Batteries and a power board lie in trays under a rescue vehicle. This wall stands across a tray and keeps mud and scrap out, yet lets the battery leads through. Heights are from the ground, widths from the centre line.

1. Tray: inner floor at 109.8 mm, inner sides at ±61 mm.
2. A plate above has its underside at 168 mm and 3.9 mm holes at ±44 mm, from which the wall hangs.
3. Two bars, 10 mm square, run through the wall's plane, centred at ±56 mm and 118 mm high.
4. Two flat twin leads, 4.6 mm thick and about 9 mm wide, cross it at ±18 mm, about 157 mm high. They are already in place when the wall comes in.
5. With the tray off, it enters from below between the bars.
6. No load but knocks from loose debris. Two a year.

At two a year, with notches and screw bosses on a thin sheet, I print it in nylon powder. It needs no tool, and PA12 gives under a knock rather than cracking.

The wall is 2.4 mm thick and keeps 0.3 mm from tray and bars. At each side it is cut out round the bar, with a narrow strip left below it, so debris finds no large gap. It is 121.4 mm wide, while the bars leave 102 mm between them. Held about 35° askew it rises through and then swings square, like a door.

Two bosses, 7.5 mm thick and 14 mm deep, hang at ±44 mm with 2.8 mm holes, so 3.5 mm tapping screws through the plate above hold it without nuts.

For the leads there are two notches, 11 mm wide, from 152 mm up to the top edge. They are open upward, so the leads slip in as the wall goes up and nothing has to be unplugged. Alone, the notches don't keep scrap out: above each lead a gap 11 mm wide and 8.7 mm high stays open. So each notch gets a self-adhesive pad of closed-cell foam, 21 x 21 x 5 mm. Once the wall hangs, and before the tray goes on, the pad is pushed up over the lead and stuck on the face toward the batteries or the board, flush with the top edge. The pad has a slot for the flat lead, 8 mm wide and 4 mm high, with its middle 11 mm below the pad's top edge, and a slit from there up.

CAD program (OpenSCAD, mm):

```openscad
// Lead wall.

$fn = 96;
eps = 0.01;

BAR = 10;
BAR_Y = 56;
BAR_Z = [118, 174];
TRAY_Z = 109;
TRAY_T = 0.8;
TUNNEL_T = 1;
WALL_T = 2.4;
WALL_SCREW_Y = 44;
WALL_NOTCH = [18, 152, 11];  // a slit foam pad, 21 x 21 x 5, closes each one round its lead
PRINT_FIT = 0.3;  // gap from the wall to tray and bars

// An outline that is symmetric about the y axis, from its right half.
function both_ways(half) =
    concat(half, [for (i = [len(half) - 1 : -1 : 0]) [-half[i][0], half[i][1]]]);

TRAY_Y = BAR_Y + BAR / 2;
TUNNEL_Z = BAR_Z[1] - BAR / 2 - TUNNEL_T;

// Hangs from the tunnel plate between the lower bars, and closes the tray against mud and scrap.
// x runs across the vehicle, y up from the ground.
module end_wall() {
    side = TRAY_Y - PRINT_FIT;
    floor_y = TRAY_Z + TRAY_T + PRINT_FIT;
    notch = BAR / 2 + PRINT_FIT;
    half = [
        [side, floor_y],
        [side, BAR_Z[0] - notch],
        [BAR_Y - notch, BAR_Z[0] - notch],
        [BAR_Y - notch, BAR_Z[0] + notch],
        [side, BAR_Z[0] + notch],
        [side, TUNNEL_Z]
    ];
    difference() {
        union() {
            linear_extrude(WALL_T, center = true)
                polygon(both_ways(half));
            for (s = [-1, 1])
                translate([s * WALL_SCREW_Y, TUNNEL_Z, 0])
                    rotate([90, 0, 0])
                        cylinder(d = 7.5, h = 14);
        }
        for (s = [-1, 1])
            translate([s * WALL_SCREW_Y, TUNNEL_Z + eps, 0])
                rotate([90, 0, 0])
                    cylinder(d = 2.8, h = 13 + eps);
    }
}

// The same, with a notch for each pack's lead.
module lead_wall() {
    y = WALL_NOTCH[0];
    floor_y = WALL_NOTCH[1];
    width = WALL_NOTCH[2];
    difference() {
        end_wall();
        for (s = [-1, 1])
            translate([s * y - width / 2, floor_y, -WALL_T])
                cube([width, TUNNEL_Z - floor_y + eps, 2 * WALL_T]);
    }
}

lead_wall();
```
